A crossed-roller bearing, 70 x 100 x 13, carries the forearm of a robot where it rolls. This part clamps the bearing's outer ring and holds a seal in front of it. Measure z from the bearing's rear face, forwards.

- The bearing lies in a 100 mm bore of a fixed aluminium ring, 132 mm outside. Its front face is at z = 13, give or take its width tolerance. The ring ends at z = 14.5. Twelve 4.5 mm holes run through it on a 122 mm circle, the first 15° from the zero mark, to M4 threads in the housing behind.
- A 75 x 90 x 6 lip seal runs on the turning hub's 75 mm journal.
- The hub's flange, 124 mm across, begins at z = 24.
- Hub and fixed side need marks that meet at the axis's zero.

The bearing passes a tilting moment of up to 460 N m, and its outer ring must never lift. 300 a year, in dusty halls.

To keep the outer ring seated, the clamp must beat 4 × 460 / 0.096 = 19 kN, with 96 mm as the mean diameter of its land. Twelve M4 screws at 2 N m give about 2.5 kN each, 30 kN in all.

That force must reach the bearing whatever its width. A short spigot, 99.96 mm across, bears on the outer ring alone, while the flange stands 0.5 mm off the fixed ring.

The screws, on a 122 mm circle, pull 13 mm outside the middle of the land, so the flange bends. In steel it dips by roughly 0.2 mm at the screws; aluminium, three times softer, would close the gap. Hence C45, turned from tube.

The flange is 8 mm thick, with the heads sunk. A 90 mm seat, 7 mm deep, takes the seal, and the cap ends at z = 23, 1 mm from the hub. A V-groove across the rim marks the zero. It is painted.

The model, in FreeCAD:

```python
"""Roll cap. Here z runs forwards too, but the bearing's rear face lies at z = 195."""

import math
import FreeCAD as App
import Part
from FreeCAD import Vector

LEAD_IN = 0.5
SLIP = 0.04
BORING_HEAD = 100
SEAT_SLIP = 0.06
ZERO_DEPTH = 0.7
CLEARANCE = {3: 3.4, 4: 4.5, 5: 5.5, 6: 6.6, 8: 9, 10: 11, 12: 13.5}
COUNTERBORE = {3: 6.5, 4: 8, 5: 9.5, 6: 11, 8: 15, 10: 18, 12: 24}


def polar(radius, angle, u=0, v=0):
    return u + radius * math.cos(math.radians(angle)), v + radius * math.sin(math.radians(angle))


def bolt_circle(across, count, start=0, centre=(0, 0)):
    return [polar(across / 2, start + 360 * k / count, *centre) for k in range(count)]


def turned(profile):
    """A profile of (diameter, z, chamfer) corners, revolved about z."""
    corners = [(Vector(d / 2, 0, z), sum(size)) for d, z, *size in profile]
    points = []
    for (before, _), (p, size), (after, _) in zip(corners[-1:] + corners[:-1], corners, corners[1:] + corners[:1]):
        if size:
            points += [p + (before - p).normalize() * size, p + (after - p).normalize() * size]
        else:
            points.append(p)
    face = Part.Face(Part.makePolygon(points + points[:1]))
    return face.revolve(Vector(0, 0, 0), Vector(0, 0, 1), 360)


def seated(d):
    """The pilot that goes into a seat of that size."""
    return d - (SLIP if d <= BORING_HEAD else SEAT_SLIP)


BEARINGS = {"RB7013": (70, 100, 13)}  # bore, outside, width
ROLL_SEAL = (75, 90, 6)
SEATS = {"RB7013": BEARINGS["RB7013"][1]}  # H7 and clamped
ROLL_RING_D = 132
ROLL_RING_END = 218
ROLL_RING_SPOTS = bolt_circle(122, 12, 15)
ROLL_BEARING_AT, ROLL_CAP_AT, ROLL_SHOULDER_D = 195, 210, 92
ROLL_BEARING_END, ROLL_SEAL_AT = ROLL_BEARING_AT + BEARINGS["RB7013"][2], ROLL_RING_END - ROLL_SEAL[2] - 1
ROLL_CAP = [
    (ROLL_SHOULDER_D, ROLL_BEARING_END),
    (seated(SEATS["RB7013"]), ROLL_BEARING_END, LEAD_IN),
    (seated(SEATS["RB7013"]), ROLL_CAP_AT),
    (ROLL_RING_D, ROLL_CAP_AT, LEAD_IN),
    (ROLL_RING_D, ROLL_RING_END, LEAD_IN),
    (ROLL_SEAL[1], ROLL_RING_END, LEAD_IN),
    (ROLL_SEAL[1], ROLL_SEAL_AT),
    (ROLL_SEAL[1] - 6, ROLL_SEAL_AT),
    (ROLL_SEAL[1] - 6, ROLL_BEARING_END + 1),
    (ROLL_SHOULDER_D, ROLL_BEARING_END + 1),
]


def holes(spots, diameter, depth):
    """Cylinders down from the front face."""
    return [Part.makeCylinder(diameter / 2, depth, Vector(x, y, ROLL_RING_END), Vector(0, 0, -1)) for x, y in spots]


def zero_line(start, length):
    """A V-groove along z in the +X side, which runs out at both ends."""
    vee = [(-ZERO_DEPTH, 0), (3 - ZERO_DEPTH, 3), (3 - ZERO_DEPTH, -3), (-ZERO_DEPTH, 0)]
    wire = Part.makePolygon([start + Vector(x, y, 0) for x, y in vee])
    return Part.Face(wire).extrude(Vector(0, 0, length))


result = turned(ROLL_CAP)
result = result.cut(holes(ROLL_RING_SPOTS, CLEARANCE[4], ROLL_RING_END - ROLL_CAP_AT + 1))
result = result.cut(holes(ROLL_RING_SPOTS, COUNTERBORE[4], 4.5))
result = result.cut(zero_line(Vector(ROLL_RING_D / 2, 0, ROLL_CAP_AT - 2), ROLL_RING_END - ROLL_CAP_AT + 4))
Part.show(result)
```
